A tug's lifting mast and two load-bearing legs are welded to the back of its body. Design the wall that they stand on. Datum: floor (z) and middle (x).

1. The body is 1,030 wide. The roof's underside is at z 1,097 to x ±363, then slopes at 21.5 degrees. Its side skirts, 3 thick and flush with the body, lap this wall's edges down to z 996.5.
2. Mast uprights stand on the rear face at x ±175 to ±245, z 65 to 965. They must be parallel before welding; each has two 8 mm dowel holes, at x ±235, z 250 and 880.
3. Legs meet it at x ±345 to ±515, z 35 to 147. Each brings a bending moment of 15.6 kN m. A rib in front of it, at x ±340 to ±360, passes this on to a deck at z 505 to 525.
4. Two 13 mm hoses cross at x ±110, z 580.
5. Two fans need 124 mm square openings at z 750, x -335 and 400. A battery above z 850 needs air.
6. Two M18 x 1 lift sensors sit at x 149.5, z 120 and 345.
7. Two of the four eyes that lift the 1,271 kg tug are welded to the rear face at x ±225 to ±245, z 983 to 1,086.
8. Blind M6 threads in the front face: controller plate at x -91 and 301, z 614 and 814; line reader at x ±40, z 135; earth at x -260, z 640.
9. Blind threads in the rear face: M6 for a signal pole at x -503 and -437, z 850 and 970, and for two scanners at x ±330 and ±400, z 296; M5 for vent louvres at x ±48 and ±152, z 1,045, and for the fans, 69 either way from their middles.
10. Threads through the wall: M20 x 1.5 for the charger inlet at x -380, z 640; M16 x 1.5 for cable glands at x -460, z 760 and x ±462, z 218.
11. In the top edge: M6 threads square to the roof at x ±440, ±150 and 300; a 7 mm hole for the hatch's pin at x 275; a notch for the battery keeper, a bar at x 332 to 352 that sits on z 1,067 and is held by an M8 screw.

Yearly need: 60.

Mast and legs both load this wall, so it stays a full plate with openings only where something passes. It is 20 mm S355, laser cut, and reaches down to z 35, level with the legs' lower edges, so that they weld over their whole height.

The uprights are placed by four 8 mm reamed holes. Dowels in them hold the mast parallel while it is welded, which a laser-cut edge or a scribed line would not do as closely.

The hose holes are 30 mm, which leaves room for a bush round each hose. The fan openings lie outside the uprights. Two slots of 80 by 40 at z 1,045 air the battery near the roof, where warm air gathers.

The sensors screw straight into M18 x 1 threads through the plate, so they need no brackets and can be set in depth. Outline and openings are broken by 0.3 on both faces, since hands and hoses pass them.

The model, in build123d:

```python
"""Rear wall."""

import math
from functools import cache
from typing import NamedTuple
from build123d import *

UP = (0, 0, 1)
DOWN = (0, 0, -1)
RIGHT = (1, 0, 0)
BACK = (0, 1, 0)
FRONT = (0, -1, 0)
SIDES = (1, -1)
CUT = Mode.SUBTRACT
PITCH = {3: 0.5, 4: 0.7, 5: 0.8, 6: 1, 8: 1.25, 10: 1.5, 12: 1.75, 14: 2, 16: 2, 20: 2.5}


class Holes(NamedTuple):
    """Like holes. kind: plain, stopped (plain and blind), tapped (through), blind (tapped), sunk, counterbored or reamed."""
    at: list
    along: tuple
    d: float
    depth: float
    kind: str = "plain"
    head: tuple = ()  # countersink diameter, or counterbore diameter and depth
    pitch: float = 0


def corners_of(u, v, centre=(0, 0)):
    return [(centre[0] + a * u, centre[1] + b * v) for a, b in ((1, 1), (-1, 1), (-1, -1), (1, -1))]


def pair_of(u, centre=(0, 0)):
    return [(centre[0] + s * u, centre[1]) for s in SIDES]


def at_y(y, points):
    return [(u, y, v) for u, v in points]


HALF_WIDTH, DEPTH, TOP = 515, 555, 1100
SHOULDER, ROOF_HALF = 1040, 363
SLOPE = math.degrees(math.atan2(TOP - SHOULDER, HALF_WIDTH - ROOF_HALF))
WALL = 20
PLATE = 25
SKIN = 3
EDGE_BREAK = 0.3  # outer plates, legs and covers: their cut outlines are broken on both faces with a hand beveller, before folding, welding and coating
REAR_SILL = 35
WALL_STEP = 995
VENTS, VENT_WAY, VENT_BOLTS = pair_of(100, (0, 1045)), (80, 40), pair_of(52)  # they air the battery
FANS, FAN_WAY, FAN_BOLTS = [(-335, 750), (400, 750)], 124, corners_of(69, 69)  # one blows in and one out, past motor and controllers
SCANNER_AT = (365, 68)
SCANNER_HANGERS = pair_of(35, (0, 205))
REAR_SCANNER_RISE, SCANNER_GLANDS = 91, pair_of(462, (0, 218))  # a second pair looks back over the legs
READER_HANGERS = pair_of(40, (0, 135))
CHANNEL = (190, 70, 20)
MAST_X = 245
MAST_DOWELS_Z = (250, 880)  # dowels in the rear wall hold the channels parallel while they are welded
STROKE = 250
CARRIAGE_HALF = 162
CARRIAGE_Z = (100, 715)
CARRIAGE_X = CARRIAGE_HALF - PLATE
SWITCHES = [(CARRIAGE_X + PLATE / 2, CARRIAGE_Z[0] + z) for z in (20, STROKE - 5)]
HOSE_WAYS, HOSE_WAY_D = pair_of(110, (0, 580)), 30
TRAY_TRAVEL = 322
KEEPER_X, KEEPER_Z = TRAY_TRAVEL + WALL / 2, (1067, 1077, 1085, 1095)  # where the battery keeper begins in x, and its seat, underside, screws and top: it lies in a notch of this wall
HEAT_PLATE_X = (-105, 315)
HEAT_PLATE_Z = (600, 828)
HEAT_PLATE_BOLTS = [(x, z) for x in (HEAT_PLATE_X[0] + 14, HEAT_PLATE_X[1] - 14) for z in (HEAT_PLATE_Z[0] + 14, HEAT_PLATE_Z[1] - 14)]
INLET_AT = (-380, 640)
EARTH_AT = (-260, 640)
MAST_CABLE_AT = (-460, 760)
ROOF_SCREWS = {"cover": (-440, -150, 150), "hatch": (300, 440)}
HATCH_PINS = [(275, y) for y in (WALL / 2, DEPTH - WALL / 2)]  # flush studs that keep the unscrewed hatch in its place
POLE_AT = -470
POLE_Z = (830, 1505)
POLE_PLATE = (90, 160, 8)
POLE_BOLTS = corners_of(33, 60, (0, POLE_PLATE[1] / 2))


def on_roof(x, y, under=0):
    """A point of the top cover's face, or so far under it, and the face's normal."""
    lean = math.radians(math.copysign(SLOPE, x)) if abs(x) > ROOF_HALF else 0
    normal = Vector(math.sin(lean), 0, math.cos(lean))
    return Vector(x, y, TOP - max(abs(x) - ROOF_HALF, 0) * math.tan(math.radians(SLOPE))) - normal * under, normal


def roof_holes(points, d, depth, kind="plain", under=0):
    return [Holes([tuple(p)], tuple(-n), d, depth, kind) for p, n in (on_roof(x, y, under) for x, y in points)]


def moved(points, to):
    return [(u + to[0], v + to[1]) for u, v in points]


WALL_EDGE = roof_holes([(x, WALL / 2) for xs in ROOF_SCREWS.values() for x in xs], 6, 12, "blind", SKIN) + roof_holes(HATCH_PINS[:1], 7, 16, "stopped", SKIN)
WALL_EDGE += [Holes([(KEEPER_X + WALL / 2, WALL / 2, KEEPER_Z[0])], DOWN, 8, 16, "blind")]
MAST_DOWELS = [p for z in MAST_DOWELS_Z for p in pair_of(MAST_X - CHANNEL[2] / 2, (0, z))]
HANGERS = [p for s in SIDES for p in moved(SCANNER_HANGERS, (s * SCANNER_AT[0], 0))]
REAR_WALL_HOLES = [
    Holes(at_y(0, HEAT_PLATE_BOLTS + READER_HANGERS + [EARTH_AT]), BACK, 6, 12, "blind"),
    Holes(at_y(WALL, moved(POLE_BOLTS, (POLE_AT, POLE_Z[0])) + moved(HANGERS, (0, REAR_SCANNER_RISE))), FRONT, 6, 12, "blind"),
    Holes(at_y(WALL, SWITCHES), FRONT, 18, WALL, "tapped", pitch=1),
    Holes(at_y(WALL, MAST_DOWELS), FRONT, 8, WALL, "reamed"),
    Holes(at_y(WALL, [INLET_AT]), FRONT, 20, WALL, "tapped", pitch=1.5),
    Holes(at_y(0, [MAST_CABLE_AT, *SCANNER_GLANDS]), BACK, 16, WALL, "tapped", pitch=1.5),
    Holes(at_y(WALL, [p for at in VENTS for p in moved(VENT_BOLTS, at)] + [p for at in FANS for p in moved(FAN_BOLTS, at)]), FRONT, 5, 12, "blind"), *WALL_EDGE]


def facing(point, normal, across=None):
    """A place whose z points along the normal."""
    normal = Vector(normal)
    across = Vector(across or (BACK if abs(normal.X) > 0.9 else RIGHT))
    return Location(Plane(tuple(point), x_dir=across - normal * across.dot(normal), z_dir=normal))


def outline(corners):
    """A face through (u, v) or (u, v, radius) corners."""
    spots, runs = [Vector(*c[:2]) for c in corners], []
    for k, corner in enumerate(corners):
        here = spots[k]
        if len(corner) < 3 or not corner[2]:
            runs.append([here])
            continue
        back, on = (spots[k - 1] - here).normalized(), (spots[(k + 1) % len(spots)] - here).normalized()
        half = math.radians(back.get_angle(on)) / 2
        reach = corner[2] / math.tan(half)
        runs.append([here + back * reach, here + (back + on).normalized() * (corner[2] / math.sin(half) - corner[2]), here + on * reach])
    edges = []
    for run, after in zip(runs, runs[1:] + runs[:1]):
        if len(run) == 3:
            edges.append(Edge.make_three_point_arc(*run))
        if (after[0] - run[-1]).length > 1e-6:
            edges.append(Edge.make_line(run[-1], after[0]))
    face = Face(Wire(edges))
    return face if face.normal_at().Z > 0 else -face


def both_sides(half):
    return half + [(-c[0], *c[1:]) for c in reversed(half)]


def prism(face, axis, span, mode=Mode.ADD):
    """Extrudes a sketch over a span of the axis; it lies in YZ, XZ or XY."""
    plane, way = {"X": (Plane.YZ, RIGHT), "Y": (Plane.XZ, BACK), "Z": (Plane.XY, UP)}[axis]
    extrude(Pos(Vector(way) * span[0]) * (plane * face), span[1] - span[0], dir=way, mode=mode)


def oblong(width, height, centre=(0, 0), radius=0):
    return outline([(*c, radius) for c in corners_of(width / 2, height / 2, centre)])


def disc(d, centre=(0, 0)):
    return Pos(*centre) * Face(Wire.make_circle(d / 2))


def block(x, y, z, mode=Mode.ADD):
    prism(outline([(x[0], y[0]), (x[1], y[0]), (x[1], y[1]), (x[0], y[1])]), "Z", z, mode)


def barrel(d, span, axis="Z", centre=(0, 0), mode=Mode.ADD):
    prism(disc(d, centre), axis, span, mode)


def core_of(holes):
    """Diameter and full depth of the drill that goes before a blind tap or reamer."""
    if holes.kind == "reamed":
        return holes.d - 0.2, holes.depth + 2
    pitch = holes.pitch or PITCH[holes.d]
    return round(holes.d - pitch + 0.01, 1), holes.depth + 2.5 * pitch


def drill(*sets, blind_reamed=False):
    for holes in sets:
        r, depth = holes.d / 2, holes.depth
        side = [(r, 0), (r, -depth), (0, -depth)]
        if holes.kind == "blind" or holes.kind == "reamed" and blind_reamed:
            core, deep = core_of(holes)
            side = [(r, 0), (r, -depth), (core / 2, -depth), (core / 2, -deep), (0, -deep - 0.3 * core)]
        elif holes.kind == "stopped":
            side = [(r, 0), (r, -depth), (0, -depth - 0.3 * holes.d)]
        elif holes.kind == "sunk":
            side = [(holes.head[0] / 2, 0), (r, r - holes.head[0] / 2), *side[1:]]
        elif holes.kind == "counterbored":
            side = [(holes.head[0] / 2, 0), (holes.head[0] / 2, -holes.head[1]), (r, -holes.head[1]), *side[1:]]
        cutter = Solid.revolve(Plane.XZ * outline([(0, 0), *side]), 360, Axis.Z)
        with Locations(*[facing(p, -Vector(holes.along)) for p in holes.at]):
            add(cutter, mode=CUT)


def break_edges(edges, size):
    """With a size of 0 the piece stays as the laser leaves it."""
    if size:
        chamfer(edges, size)


def wall_crown():
    """The right half of a wall's top, which carries the top cover."""
    lean, x = math.radians(SLOPE), HALF_WIDTH - SKIN - 0.5
    shoulder = SHOULDER + (HALF_WIDTH - x) * math.tan(lean) - SKIN / math.cos(lean)
    return [(HALF_WIDTH, WALL_STEP, 1), (x, WALL_STEP), (x, shoulder, 8), (ROOF_HALF - SKIN * math.tan(lean / 2), TOP - SKIN, 8)]


def keeper_notch():  # under the hatch
    block((KEEPER_X - 0.5, KEEPER_X + WALL + 0.5), (0, WALL), (KEEPER_Z[0], TOP), CUT)


@cache
def make_rear_wall(edge=EDGE_BREAK):
    with BuildPart() as part:
        prism(outline(both_sides([(HALF_WIDTH, REAR_SILL, 1), *wall_crown()])), "Y", (0, WALL))
        for at in HOSE_WAYS:
            barrel(HOSE_WAY_D, (0, WALL), "Y", at, CUT)
        for at in VENTS:
            prism(oblong(*VENT_WAY, at, 10), "Y", (0, WALL), CUT)
        for at in FANS:
            prism(oblong(FAN_WAY, FAN_WAY, at, 6), "Y", (0, WALL), CUT)
        keeper_notch()
        break_edges(part.edges().filter_by(Plane.XZ), edge)  # the openings too, which hands and hoses pass
        drill(*REAR_WALL_HOLES)
    return part.part


result = make_rear_wall()
```
